When a hand-operated toggle clamp is opened, its handle must come to rest leaning back, so that its weight keeps the clamp open. Design the stop that catches it.

- **Handle:** two legs, 14 mm wide and centred on their pivot, upright when locked. Both must be caught after 63 to 64 degrees of rearward swing. Where they meet the stop, they lie 10 to 13 mm either side of the clamp's middle plane. Their edges are case-hardened.
- **Seat:** an 8 mm hole in each of the base's two S355 cheeks, 24 mm behind the handle's pivot and 0.3 mm below it. The cheeks lie 3.2 to 6.2 mm either side of the middle plane.
- **Load:** a hand pulling on with 180 N, 130 mm from the pivot.
- **Life:** 300,000 openings without loosening.
- **Room:** 15 mm either side of the middle plane.
- **Surroundings:** cutting oil, 0 to 60 °C.
- **Supply:** 20,000 a year, assembled without fitting work.

Both legs have to land on the stop, because catching only one would twist the handle. A single straight pin through both cheeks does this.

It is 24 mm long, so each end reaches 2 mm under a leg and finishes 1 mm inside the leg's outer face. The ends are 7.9 mm in diameter: they enter the 8 mm holes freely and stop the handle at 63.6 degrees. The middle 12.4 mm, from outer face to outer face of the cheeks, has straight serrations 8.1 mm across the crests. Pressed in, they grip both cheeks with no other fastener.

The legs touch the pin 21.4 mm along their length from the pivot, so the hand's pull becomes 180 × 130 / 21.4 = 1.1 kN. If one leg took it all, bending at the cheek would be 1,100 × 4.7 / 48 = 108 MPa.

Denting by the hardened legs matters more, so the pin is 23MnB4, tempered to 28 HRC. It is cropped from wire, then squared and given 0.3 mm chamfers in one blow, which leaves no turning chips. Zinc plating protects it.

The part in CadQuery (millimetres):

```python
"""Stop pin. Z runs across the clamp, from its middle plane; the origin is on the pin's axis."""

import cadquery as cq

T = 3  # cold-rolled strip, within 0.08
PLAY = 0.2  # each side of what moves between the cheeks
GAP = 2 * (T + PLAY)  # between the base's cheeks: two thicknesses of strip and their play
CHEEK = GAP / 2 + T  # their outer faces
KNURL_PROUD = 0.1
STOP_D, STOP_CHAMFER = 8, 0.3
STOP_END_D = STOP_D - KNURL_PROUD  # its plain ends pass the holes freely
STOP_L = 24  # reaches 2 under each leg of the handle

pin = (
    cq.Workplane("XY")
    .cylinder(STOP_L, STOP_END_D / 2)  # it stops the far leg too
    .edges("%CIRCLE")
    .chamfer(STOP_CHAMFER)
    .union(
        cq.Workplane("XY").cylinder(2 * CHEEK, (STOP_D + KNURL_PROUD) / 2)
    )  # serrated in the base, and drawn plain at the crests
)

result = pin
```
